A quadcopter's upright XT60 socket is held from below by this piece when the pilot pushes the battery plug in; allow 50 N. Take the socket's axis and underside as datum. The body is 15.5 mm wide and 8.1 mm deep, and two leads in 4.4 mm sleeves leave it downward at x ±3.6. They are already soldered at both ends when this piece goes on, from behind. Two posts of 4.4 mm diameter end level with the socket's underside at x ±12.4, 1 mm forward of the axis, with holes for 2 mm thread-forming screws. The front of an antenna stem will later stand 11 mm behind the axis. The maker needs 5,000 a year, for dry outdoor use.

Leads soldered at both ends rule out a closed ring, so the piece is a fork that slides round them from behind. Its mouth is 12.4 mm wide, 0.4 mm clear of each sleeve. The socket still rests on about 1.5 mm at each end and along its rear edge.

Phenolic laminate insulates beside the battery's terminals, and a flat fork routes from 1.5 mm sheet without tooling. The outline is 30.6 x 10.2 mm, with 2.2 mm holes under the posts, which come down from above.

Each leg takes 25 N about 5.4 mm from its screw. If the screw clamps it firmly, the 8 mm left beside the hole sees 25 x 5.4 / (8 x 1.5² / 6) = 45 MPa, under half of what such laminate bears in bending. The 2.6 mm bridge behind the leads is the slender place, so repeated plugging is to be tested.

The part in build123d (millimetres):

```python
"""Plug retainer. A fork, which slides round the soldered leads from behind.

The socket's axis is at x = 0, y = 58, and its underside at z = 1.5, the fork's top face. +y points to the rear.
"""

import math
from build123d import *

SHEET = 1.5
M2_CLEAR = 2.2
XT60_Y = 58
XT60_PITCH = 7.2
CLAMP_POST = (12.4, 57)


def pair(*points):
    """Each point and its mirror image in x."""
    return [(side * p[0], *p[1:]) for p in points for side in (1, -1)]


def whole(half):
    """A full outline from its half on +x."""
    return [*half, *((-p[0], *p[1:]) for p in reversed(half))]


def outline(corners, plane=Plane.XY):
    """A sketch through corners (x, y) or (x, y, radius)."""
    clockwise = sum(a[0] * b[1] - a[1] * b[0] for a, b in zip(corners, [*corners[1:], corners[0]])) < 0
    corners = corners[::-1] if clockwise else corners
    points, runs = [Vector(*c[:2]) for c in corners], []
    for k, (p, corner) in enumerate(zip(points, corners)):
        a, b = (points[k - 1] - p).normalized(), (points[(k + 1) % len(points)] - p).normalized()
        half, r = math.acos(max(-1, min(1, a.dot(b)))) / 2, corner[2] if len(corner) > 2 else 0
        runs.append((p + a * r / math.tan(half), p + (a + b).normalized() * r * (1 / math.sin(half) - 1), p + b * r / math.tan(half)) if r else (p,))
    with BuildSketch(plane) as sketch:
        with BuildLine():
            for run, following in zip(runs, runs[1:] + runs[:1]):
                if len(run) == 3:
                    ThreePointArc(*run)
                if (following[0] - run[-1]).length > 1e-5:
                    Line(run[-1], following[0])
        make_face()
    return sketch.sketch


def discs(points, d, plane=Plane.XY):
    with BuildSketch(plane) as sketch:
        with Locations(*points):
            Circle(d / 2)
    return sketch.sketch


mouth, front = XT60_PITCH / 2 + 2.6, XT60_Y - 5
with BuildPart() as part:
    extrude(outline(whole([(mouth, XT60_Y + 2.6, 2.6), (mouth, front, 0.8), (15.3, front, 2.5), (15.3, XT60_Y + 5.2, 2.5)])), SHEET)
    extrude(discs(pair(CLAMP_POST), M2_CLEAR), SHEET, mode=Mode.SUBTRACT)

result = part.part
```
